Two upright shoulder plates, 15 mm thick and 208 mm deep, carry a robot's arms, and this part ties their tops together. Their inner faces stand at 50° to each other and are 1.8 mm apart at the front edges, which are the datum. M6 screws come square through each plate at 83, 121 and 159 mm along it, 10 mm below its top edge. In the worst case an outstretched arm pulls each side outward with 0.8 kN, and its twist adds 0.75 kN along the plate. A camera bracket stands on top, held by two M6 screws on the centre line, 31 and 49 mm behind the datum. The space below is free. Ten are needed a year, for a dry laboratory.

The part is a wedge that fills the gap between the plates, so both outward pulls meet in one piece. I mill it from 6061-T6, 20 mm thick, which puts the side screws at mid-height. It is 160 mm deep and widens from 17.6 to 166.8 mm; the sharp front of the gap is left empty.

Three M6 threads in each slanted side share the 0.8 kN, about 270 N each. They are 17 mm deep and drilled in a jig, because they must stand square to faces that slant by 25°. A window lightens the middle. Its sides run parallel to the slanted faces and leave 25 mm of metal, so the holes, about 20 mm deep with their points, stay blind. The camera's threads are 14 mm deep from the top.

The part in build123d (millimetres):

```python
"""Head plate. x = 0 is the centre line and y points to the rear; the datum, the plates' front edges, lies at y = -99. z counts from the floor, 1416 mm below the part."""

import math
from typing import NamedTuple
from build123d import *

PITCH = {1.6: 0.35, 2: 0.4, 2.5: 0.45, 3: 0.5, 4: 0.7, 5: 0.8, 6: 1, 8: 1.25, 10: 1.5, 12: 1, 20: 1.5}  # the last two are fine threads
CLEAR = {1.6: 1.8, 2: 2.2, 2.5: 2.7, 3: 3.2, 4: 4.3, 5: 5.5, 6: 6.6, 8: 9, 10: 11}
SIDES = {"right": 1, "left": -1}
COLUMN_TOP = 1180
CORE_OFFSET = 60
SHOULDER_HEIGHT, BASE_X, BASE_Y, BASE_YAW = 1350, 58, -12, 25
PLATE_THICK = 15
PLATE_UP = 86
GUSSET_THICK, GUSSET_FRONT, GUSSET_REAR, GUSSET_SCREWS = 20, -82, 78, (-20, 18, 56)
CAMERA_Y = -70


class Holes(NamedTuple):
    """Holes of one kind. Each place lies on the work with its z pointing out."""
    at: list
    d: float
    depth: float
    tap: float = 0  # depth of the thread
    sink: float = 0  # diameter of the countersink
    spot: tuple = ()  # diameter and height of the counterbore above the place
    ream: bool = False


def tapped(at, d, depth):
    return Holes(at, d, depth + 2 * PITCH[d], tap=depth)


def shifted(places, by):
    return [at * Pos(0, 0, by) for at in places]


def drill(*kinds):
    """Cuts the holes into the part that is being built."""
    for h in kinds:
        r, core = h.d / 2, (h.d - PITCH[h.d]) / 2 if h.tap else h.d / 2
        mouth = max(h.sink / 2, r)
        top = [(0, h.spot[1]), (h.spot[0] / 2, h.spot[1]), (h.spot[0] / 2, 0)] if h.spot else [(0, 0.3), (mouth, 0.3)]
        wall = [(mouth, 0), (r, r - mouth)] if h.sink else [(r, 0)]
        wall += [(r, -h.tap), (core, -h.tap)] if h.tap else []
        tool = Solid.revolve(Face(Wire.make_polygon([(x, 0, z) for x, z in (*top, *wall, (core, -h.depth), (0, -h.depth - 0.6 * core))])), 360, Axis.Z)
        with Locations(*h.at):
            add(tool, mode=Mode.SUBTRACT)


def outline(*corners, mode=Mode.ADD):
    """A polygon in the sketch that is being built; a third number rounds that corner."""
    flat = [c[:2] for c in corners]
    clockwise = sum(a[0] * b[1] - a[1] * b[0] for a, b in zip(flat, [*flat[1:], flat[0]])) < 0
    face = Face(Wire.make_polygon(flat[::-1] if clockwise else flat))
    for x, y, radius in (c for c in corners if len(c) > 2):
        face = face.fillet_2d(radius, [face.vertices().sort_by_distance((x, y, 0))[0]])
    add(face, mode=mode)


def base_frame(side):
    """The outer face of a shoulder plate: z points out of it, y to the rear along it."""
    return Pos(-side * BASE_X, BASE_Y, SHOULDER_HEIGHT) * Rot(0, 0, side * BASE_YAW) * Rot(0, -side * 90, 0)


CAP_CORES = [(-CORE_OFFSET, CORE_OFFSET), (CORE_OFFSET, CORE_OFFSET), (0, -CORE_OFFSET), (0, CORE_OFFSET)]
HEAD_TOP = SHOULDER_HEIGHT + PLATE_UP
GUSSET_LEVELS = (COLUMN_TOP, HEAD_TOP - GUSSET_THICK)
CAMERA_BLOCK_SCREWS = [(0, CAMERA_Y + 2), (0, CAMERA_Y + 20)]


def plate_screws(side, levels=GUSSET_LEVELS):
    return [Pos(side * (level + GUSSET_THICK / 2 - SHOULDER_HEIGHT), y, 0) for level in levels for y in GUSSET_SCREWS]


def gusset_holes(level):
    sides = tapped([base_frame(side) * at for side in SIDES.values() for at in shifted(plate_screws(side, [level]), -PLATE_THICK)], 6, 17)
    if level == COLUMN_TOP:
        return [sides, Holes([Pos(x, y, level + GUSSET_THICK) for x, y in CAP_CORES], CLEAR[10], GUSSET_THICK + 1)]
    return [sides, tapped([Pos(x, y, HEAD_TOP) for x, y in CAMERA_BLOCK_SCREWS], 6, 14)]


level = GUSSET_LEVELS[1]

def half(y, less=0):
    return BASE_X + (y - BASE_Y) * math.tan(math.radians(BASE_YAW)) - (PLATE_THICK + less) / math.cos(math.radians(BASE_YAW))

with BuildPart() as part:
    with BuildSketch(Plane.XY.offset(level)):
        outline(*[(side * half(y), y, 3) for side, y in ((1, GUSSET_FRONT), (1, GUSSET_REAR), (-1, GUSSET_REAR), (-1, GUSSET_FRONT))])
        outline(*[(side * half(y, 25), y, 8) for side, y in ((1, -10), (1, 44), (-1, 44), (-1, -10))], mode=Mode.SUBTRACT)
    extrude(amount=GUSSET_THICK)
    drill(*gusset_holes(level))

result = part.part
```
